- 50 a year, for the nose of a spraying drone, in spray and dust.
- The wall closes the front of a box frame between two plates whose inner faces are 54 mm apart. It also carries the satellite mast's foot and an engine display.
- Datum: centre of the outer face; x toward the craft's right, y up.
- Both plates have holes 6.5 mm behind the outer face, at x −70, 0 and 70. The lower plate's are 3.1 mm and it stays on for good. The upper plate is held by M3 screws from above and must come off.
- Mast foot, on the outer face: four M3 threads at x −22.5 and −9.5, y ±18, screwed from inside.
- The antenna's lead passes at (6, 0) in a grommet made for a 10 mm hole. The display's lead passes at (−62, 0), behind the display, with a 12 mm hole.
- Corner clamps limit the ends: x ±98 at the outer face, slanting to ±80 at 12 mm behind it.
- Load: 196 N of vertical shear, when one front motor pulls fully and the other doesn't.

Here the corner clamps cut in at a flat angle, so the ends decide the shape. The web is 189 mm long, and the 12 mm flanges are mitred by 17 mm at each end. That follows the clamps and still leaves metal round the outer holes at x ±70.

It is a channel in 1 mm 5052-H32 sheet: one laser cut and two brake bends, with no tool of its own. The lower flange has three 3.1 mm rivet holes. The upper has three 4.2 mm holes for M3 clinch nuts, since a loose nut inside is hard to hold once the top plate is on.

The web has four 3.4 mm clearance holes for the mast foot, a 10 mm hole for the grommet and a 12 mm one behind the display. At the largest hole 42 mm of web are left, so 196 N gives 196 / 42 = 4.7 MPa. The thin sheet is ample.

The model, in FreeCAD:

```python
"""Front wall."""

import FreeCAD as App
import Part
from FreeCAD import Vector
from math import sqrt

SIDES = (-1, 1)
CORNERS = [(1, -1), (1, 1), (-1, 1), (-1, -1)]  # lower right, upper right, upper left, lower left
CLEAR = {3: 3.4, 4: 4.5, 5: 5.5, 6: 6.6}
FRAME_GAP = 54
THIN, THIN_BEND = 1, 1  # the sheet's thickness, and the inner radius of its bends
END_WALL = (189, 17)
FLANGE = 12
FLANGE_LINE = 6.5
RIVET_HOLE = 3.1
WALL_NUT_HOLE = 4.2
END_SCREWS = (-70, 0, 70)
SMALL_GROMMET = (10, 7, 1.5, 13, 1.5)
MAST_Y = 16
MAST_SCREWS = (13, 36)
MAST_LEAD_Y = -6
DISPLAY_Y, LEAD_HOLE = 62, 12


def grid(size, x=0, y=0):
    return [(x + i * size[0] / 2, y + j * size[1] / 2) for i, j in CORNERS]


BEND_ROOM = THIN + THIN_BEND
WEB_HEIGHT = FRAME_GAP - 2 * BEND_ROOM


def thin_bend(side, length):
    """A square bend in thin sheet, along x, between the web and the flange on the side given."""
    def point(radius, across, down):
        return Vector(-length / 2, side * (WEB_HEIGHT / 2 + radius * across), BEND_ROOM - radius * down)

    middle = sqrt(0.5)
    inner, outer = THIN_BEND, BEND_ROOM
    section = Part.Wire([
        Part.Arc(point(outer, 0, 1), point(outer, middle, middle), point(outer, 1, 0)).toShape(),
        Part.LineSegment(point(outer, 1, 0), point(inner, 1, 0)).toShape(),
        Part.Arc(point(inner, 1, 0), point(inner, middle, middle), point(inner, 0, 1)).toShape(),
        Part.LineSegment(point(inner, 0, 1), point(outer, 0, 1)).toShape(),
    ])
    return Part.Face(section).extrude(Vector(length, 0, 0))


def flange(side, length, mitre, holes):
    y = side * FRAME_GAP / 2
    inward = Vector(0, -side, 0)
    points = [(-length / 2, BEND_ROOM), (length / 2, BEND_ROOM), (length / 2 - mitre, FLANGE), (mitre - length / 2, FLANGE)]
    outline = Part.makePolygon([Vector(x, y, z) for x, z in points + points[:1]])
    leg = Part.Face(outline).extrude(inward * THIN)
    return leg.cut([Part.makeCylinder(d / 2, THIN, Vector(x, y, FLANGE_LINE), inward) for x, d in holes])


def web(length, holes, height=WEB_HEIGHT):
    sheet = Part.makeBox(length, height, THIN, Vector(-length / 2, -height / 2, 0))
    return sheet.cut([Part.makeCylinder(d / 2, THIN, Vector(x, y, 0)) for (x, y), d in holes])


def channel_wall(face, bottom, top, length):
    bends = [thin_bend(j, length) for j in SIDES]
    return face.multiFuse([*bends, bottom, top]).removeSplitter()


def end_flanges():
    return [flange(j, *END_WALL, [(y, d) for y in END_SCREWS]) for j, d in zip(SIDES, (RIVET_HOLE, WALL_NUT_HOLE))]


def front_faces():
    holes = [*[(p, CLEAR[3]) for p in grid(MAST_SCREWS, -MAST_Y)], ((-MAST_LEAD_Y, 0), SMALL_GROMMET[0]), ((-DISPLAY_Y, 0), LEAD_HOLE)]
    return web(END_WALL[0], holes), *end_flanges()


def make_front_wall():
    return channel_wall(*front_faces(), END_WALL[0])


result = make_front_wall()
Part.show(result)
```
